When no electrode is fitted, this plug closes an electrode port in the lid of a laboratory fermenter. Technicians change it by hand, often with wet gloves.

- Port, measured down from the lid's top face: PG13.5 thread (20.4 × 1.41 mm) tapped 9.2 mm deep, a 19 mm bore to a flat floor at 11.5 mm, then a 12.4 mm hole out through the underside at 14 mm.
- A 12 × 2.5 mm O-ring lies on that floor and needs about 20% squeeze.
- Broth must find no deep pocket in the port.
- Neighbouring fittings leave a circle of 30 mm diameter free round the port.
- Pressure below is at most 0.5 bar, which pushes with 0.05 × π/4 × 17² = 11 N.
- It is sterilised in the lid, in an autoclave at 121 °C, and touches the culture.
- Two per vessel, 300 a year.

Every surface is round about one axis, so the plug is turned from bar. It touches the culture and goes through steam, hence 316L.

The seal sits deep in the port, and the plug reaches down to it. An 18 mm face covers the 17 mm ring and stands 2 mm above the floor when the 2.5 mm cord is squeezed by a fifth. Below it a 12 mm nose centres the ring and fills the hole flush with the lid's underside. Only a 0.2 mm gap is left round it, where an open hole would hold broth.

The thread runs 6.5 mm into the lid and so ends short of the tap's lead at 9.2 mm. Its relief lies above the lid, in the 2.8 mm left under the head. The head therefore cannot land before the ring is squeezed.

The head is 24 mm across and 9.2 mm high, knurled for wet fingers, and leaves 3 mm to the neighbours.

The model, in FreeCAD:

```python
"""Probe plug. Its head is knurled on the lathe and drawn plain."""

import FreeCAD as App
import Part
from FreeCAD import Vector

SQUEEZE = 0.8  # fitted height of an O-ring over its cord
PLATE_T = 14
PROBE_RING = (12, 2.5)
PG = (20.4, 1.41)
PG_DEEP = 11.5
PLUG_D, PLUG_H, PLUG_HEAD_Z, PLUG_THREAD_L = 24, 12, 2.8, 6.5  # the thread ends short of the tap's lead


def turned(*corners):
    """Revolves a profile of (diameter, z) corners about z; a third number chamfers that corner."""
    spots, points = [Vector(c[0] / 2, 0, c[1]) for c in corners], []
    for k, (spot, corner) in enumerate(zip(spots, corners)):
        neighbours = spots[k - 1], spots[(k + 1) % len(spots)]
        points += [spot + (n - spot).normalize() * corner[2] for n in neighbours] if corner[2:] else [spot]
    profile = Part.Face(Part.makePolygon(points + points[:1]))
    return profile.revolve(Vector(0, 0, 0), Vector(0, 0, 1), 360)


def stub(d, pitch, shoulder, tip):
    """Corners of a male thread, from its shoulder through the relief to its tip."""
    root, end = d - 1.5 * pitch, shoulder + (2 if tip > shoulder else -2) * pitch
    return [(root, shoulder), (root, end), (d, end), (d, tip, 0.7 * pitch)]


shoulder = PROBE_RING[1] * SQUEEZE - PG_DEEP
plug = turned((0, PLUG_H), (PLUG_D, PLUG_H, 1), (PLUG_D, PLUG_HEAD_Z, 0.4), *stub(*PG, PLUG_HEAD_Z, -PLUG_THREAD_L), (18, -PLUG_THREAD_L), (18, shoulder),
              (PROBE_RING[0], shoulder), (PROBE_RING[0], -PLATE_T, 0.5), (0, -PLATE_T))

result = plug
Part.show(result)
```
